Turning a knob by hand must raise or lower the shelf under a stack of bags, and the shelf must stay where it is left. Heights run along the spindle from the top of the lower bush's flange. That bush has an 8 mm bore, 4 mm long, in a hole that is open down to -11. A loose washer 1.6 thick lies on it. The shelf's nut is 24 tall, is kept from turning, will be threaded to suit you, and travels with its underside from 2 to 162. An 8 mm plain bearing runs from 236.5 to 258.5, with a second 1.6 washer beneath it. The knob's hub starts at 261, with an 8 mm bore 20 deep and an M4 set screw at 270. Keep the thread under 14 mm. Someone may force the knob with 3 N m at the end of travel. 60 a year, damp wiping.

Holding the setting without a lock calls for a shallow thread. M10 × 1.5 climbs at about 3 degrees, well below the friction angle of a dry nut. Its cost is one turn for every 1.5 mm. The nut's top reaches 186, so the thread runs to 190.

The 10 mm body ends in shoulders at 1.6 and 234.4. They bear on the two washers and leave 0.5 mm of end float, so the spindle can't be clamped by tolerances. The journals are 7.95 mm for the 8 mm bores. The lower one ends at -8, clear of its hole's bottom, and the upper one at 279, which puts 18 mm into the knob.

A flat from 265 to 279 lets the set screw drive positively. It leaves 7.2 mm across; taken as a round bar of that size, 3 N m gives about 41 MPa.

Stainless 303 turns and threads cleanly. Centres in both ends support the long bar while it is cut.

CAD program (CadQuery, mm):

```python
"""Length spindle."""

import math
import cadquery as cq

UP = (0, 0, 1)
DOWN = (0, 0, -1)
LEAD_IN = 0.4
CENTRE_D = 2.4
HOOD_T = 1.5
TOP_BEAM_H, BOTTOM_BEAM_V = 22, -261
THRUST_T = 1.6
SPINDLE_D, JOURNAL_D, JOURNAL_PLAY, END_FLOAT, FLAT_DEEP, FLAT_L = 10, 8, 0.05, 0.5, 0.8, 14
LOWER_JOURNAL = 8
KNOB_BORE = 20
KNOB_GAP = 1
BUSH_T = 1


def centre_hole(z, way):
    """For the lathe's tailstock, 60 degrees."""
    depth = CENTRE_D / 2 / math.tan(math.radians(30))
    return cq.Solid.makeCone(CENTRE_D / 2, 0, depth, cq.Vector(0, 0, z), cq.Vector(*way))


LENGTH_ENDS = (-LOWER_JOURNAL, KNOB_GAP + KNOB_BORE - 2 - BOTTOM_BEAM_V - BUSH_T)
LENGTH_SHOULDERS = (THRUST_T, -HOOD_T - TOP_BEAM_H - END_FLOAT - THRUST_T - BOTTOM_BEAM_V - BUSH_T)
ends = LENGTH_ENDS
shoulders = LENGTH_SHOULDERS

r, big = (JOURNAL_D - JOURNAL_PLAY) / 2, SPINDLE_D / 2
body = (
    cq.Workplane("XZ")
    .polyline([(0, ends[0]), (r - LEAD_IN, ends[0]), (r, ends[0] + LEAD_IN), (r, shoulders[0]), (big, shoulders[0]),
               (big, shoulders[1]), (r, shoulders[1]), (r, ends[1] - LEAD_IN), (r - LEAD_IN, ends[1]), (0, ends[1])])
    .close()
    .revolve(360, (0, 0, 0), (0, 1, 0))
)

flat_x = JOURNAL_D / 2 - FLAT_DEEP
body = body.cut(
    cq.Workplane("XY", origin=(flat_x, 0, ends[1] - FLAT_L))
    .box(big - flat_x, 2 * big, FLAT_L, centered=(False, True, False))
)
for end, way in zip(ends, (UP, DOWN)):
    body = body.cut(cq.Workplane(obj=centre_hole(end, way)))

result = body
```
